Background: in a differential, each of the two side gears is pushed outward against the iron case with 8.9 kN. This piece lies between them, and its thickness also sets the play of the gear teeth.

Requirements, measured along the axle axis from the gears' apex:
- Case thrust face at 33 mm, in a recess 67.4 mm across and 0.5 mm deep.
- Gear back at 31.95 mm, 71 mm across, with a 42.92 mm hub passing through; 0.05 mm end play.
- Moving the gear by 0.05 mm changes tooth play by 0.04 mm. Correction of at least 0.15 mm of play either way, in steps of no more than 0.05 mm.
- The gear turns slowly against it under load. Oil arrives along the hub on the case side and has to reach the gear's back.
- 100,000 a year in use.

A flat ring of hard spring steel strip does this job. It is blanked with its holes in one stroke, then ground on both faces, since thickness is what matters.

The nominal thickness is 1.0 mm, which fills the gap less the end play. Eleven grades from 0.75 to 1.25 mm, 0.05 apart, correct the tooth play by about 0.19 mm either way in steps of 0.04. Even the thinnest stands 0.25 mm proud of the recess, so the gear's back never touches the case.

The rim, at 67 mm, centres the washer in its recess with 0.2 mm of room all round. The 45 mm bore stays clear of the hub. Six 4 mm holes on a 56 mm circle let oil through to the gear. That leaves 1,860 mm² against the gear to carry 8.9 kN, or 4.8 MPa.

The part in FreeCAD (millimetres):

```python
"""Side washer."""

import math

import FreeCAD as App
import Part
from FreeCAD import Vector

THRUST_Z = 33
RECESS_D = 67.4
SIDE_WASHER_T = 1
SIDE_WASHER_D, SIDE_WASHER_BORE, OIL_HOLES, OIL_HOLE_D, OIL_CIRCLE = RECESS_D - 0.4, 45, 6, 4, 56
grade = SIDE_WASHER_T

base = Vector(0, 0, THRUST_Z - grade)
washer = Part.makeCylinder(SIDE_WASHER_D / 2, grade, base)
cutters = [Part.makeCylinder(SIDE_WASHER_BORE / 2, grade, base)]
for i in range(OIL_HOLES):
    a = 2 * math.pi * i / OIL_HOLES
    offset = Vector(math.cos(a), math.sin(a), 0) * (OIL_CIRCLE / 2)
    cutters.append(Part.makeCylinder(OIL_HOLE_D / 2, grade, base + offset))

result = washer.cut(cutters)
Part.show(result)
```
